On a street sweeper robot each brush arm pitches up and down about a level 16 mm pin, and this part is the bearing housing for that pin; 300 are needed a year. It sits in two 4 mm steel cheek plates whose inner faces are 32 mm apart and whose edges lie 20 mm from the pin's axis. Two polymer bushes, 18 mm outside and 12 mm long behind a flange 24 mm across and 1 mm thick, are pressed in from its ends. The arm's side plates run outside the flanges, 44 mm apart, and should have 1.2 mm of end play in all. A post that catches the brush pushes it sideways with 380 N, 314 mm from the pin. Grit and spray are constant.

The length follows from the stack: 44 mm less two flanges and 1.2 mm of play is 40.8 mm. The ends then stand 0.4 mm proud of the cheeks, so the bush flanges, and not the cheeks, run against the arm.

I make the outside 26 mm. That backs the 24 mm flanges fully, even after the 0.4 mm chamfers, and leaves a 4 mm wall, as thick as the cheeks it is welded to.

The sideways push twists the joint with 119 N m. The bushes' middles are 28.8 mm apart, so each takes 4.1 kN, or 22 MPa on its 16 x 12 mm. Shorter bushes or a narrower joint would raise that directly.

The part is turned from S235, which welds well, with its bore left at 17.7 mm. The bore is reamed to 18 mm for the press fit only after the cheeks are welded on, because those welds run round the bushes' seats and draw the wall in.

CAD program (FreeCAD, mm):

```python
"""Knuckle tube."""

import FreeCAD as App
import Part
from FreeCAD import Vector

BUSH_D = 18
BUSH_FLANGE = 1
END_PLAY = 1.2
ARM_HALF = 22

KNUCKLE_TUBE = ARM_HALF - BUSH_FLANGE - END_PLAY / 2
d = 26
hole = BUSH_D
length = 2 * KNUCKLE_TUBE
edge = 0.4

boss = Part.makeCylinder(d / 2, length)
bore = Part.makeCylinder(hole / 2, length)
tube = boss.cut(bore)
rims = [e for e in tube.Edges if isinstance(e.Curve, Part.Circle)]

result = tube.makeChamfer(edge, rims)
Part.show(result)
```
